In the middle of a vial carousel, a visible plate joins a three-armed carrier to the plastic dish below. Datum: carousel axis, underside of the plate at z 0, in mm.
- The dish offers a flat deck out to radius 76, and a hole of 4.1 at radius 62, angle 0°, through which it drives the plate.
- One M8 bolt on the axis clamps carrier, plate and dish together.
- The carrier lies on top, with M3 threads 6 deep at radius 45 and angles 0°, 120° and 240°. It must stay joined to the plate when the bolt is out.
- Nothing may stand out of the underside except what engages the dish.
- Drive torque: 1.8 N m at most.
- Hands and solvent drips touch the edge and top.
- 800 a year.

The plate is round, flat and seen, so a laser-cut aluminium blank is turned on both sides. That gives a true face to clamp and a clean surface without paint.

At 150 across it covers the deck to within 1 mm of its edge. The upper rim is rounded to 1.5 for the hand; the lower one has a small chamfer.

The carrier's three screws come from below and are countersunk, so the underside stays flush. Six millimetres of thickness leave 4.3 under the screw heads. The M8 bolt passes a plain 9 mm hole.

Torque does not rely on clamping alone. A 4 mm dowel is pressed into a hole reamed 0.02 tight at radius 62, and reaches down into the dish. At 1.8 N m it carries 1.8/0.062 = 29 N. Having only one dowel, the plate also fits the dish in one position only, so the carrier always points the same way.

The part in build123d (millimetres):

```python
"""Disc."""

import math
from build123d import *

SEGMENTS = 3
DISC_D, DISC_T = 150, 6
SPIDER_SCREW_R = 45
CARRIER_PIN_R = 62
KNOB_THREAD = 8
CLEAR = {3: 3.4, 4: 4.5, 5: 5.5, 8: 9}
COUNTERSINK = 6.8
FIT = 0.02
CUT = Mode.SUBTRACT
STANDING = (Align.CENTER, Align.CENTER, Align.MIN)
RIGHT = (1, 0, 0)
BACK = (0, 1, 0)


def tan(degrees):
    return math.tan(math.radians(degrees))


def polar(r, degrees):
    return r * math.cos(math.radians(degrees)), r * math.sin(math.radians(degrees))


def point(axis, level, spot):
    """The point at a level along an axis; spot holds the other two coordinates, in the order x, y, z."""
    return {"x": (level, *spot), "y": (spot[0], level, spot[1]), "z": (*spot, level)}[axis]


def seat(at, way):
    """A place whose z points along way."""
    return Plane(at, x_dir=BACK if abs(way[0]) == 1 else RIGHT, z_dir=way).location


def outline(corners, radius=0):
    """A polygon; a corner's third number is its own radius."""
    with BuildSketch() as sketch:
        with BuildLine():
            Polyline([c[:2] for c in corners], close=True)
        make_face()
        for corner in corners:
            if r := corner[2] if len(corner) > 2 else radius:
                fillet(sketch.vertices().sort_by_distance((*corner[:2], 0))[0], r)
    return sketch.sketch


def rounds(axis, span, d, spots=((0, 0),), mode=Mode.ADD, taper=0):
    length, way = abs(span[1] - span[0]), point(axis, math.copysign(1, span[1] - span[0]), (0, 0))
    with Locations(*(seat(point(axis, span[0], spot), way) for spot in spots)):
        if taper:
            Cone(d / 2, d / 2 - length * tan(taper), length, align=STANDING, mode=mode)
        else:
            Cylinder(d / 2, length, align=STANDING, mode=mode)


def holes(axis, span, d, spots=((0, 0),), sink=0):
    """Holes from the first level to the second; sink is the diameter of a countersink or lead-in at the mouth."""
    rounds(axis, span, d, spots, CUT)
    if sink:
        rounds(axis, (span[0], span[0] + math.copysign((sink - d) / 2, span[1] - span[0])), sink, spots, CUT, 45)


def turned(profile, mode=Mode.ADD):
    """Revolves corners (radius, z) about z."""
    revolve(Plane.XZ * outline(profile), Axis.Z, mode=mode)


ARMS = [360 / SEGMENTS * k for k in range(SEGMENTS)]


def spider_screws():
    return [polar(SPIDER_SCREW_R, turn) for turn in ARMS]


r = DISC_D / 2
with BuildPart() as disc:
    turned([(CLEAR[KNOB_THREAD] / 2, 0), (r - 0.5, 0), (r, 0.5), (r, DISC_T, 1.5), (CLEAR[KNOB_THREAD] / 2, DISC_T)])
    holes("z", (0, DISC_T), CLEAR[3], spider_screws(), COUNTERSINK)
    holes("z", (0, DISC_T), 4 - FIT, [(CARRIER_PIN_R, 0)])

result = disc.part
```
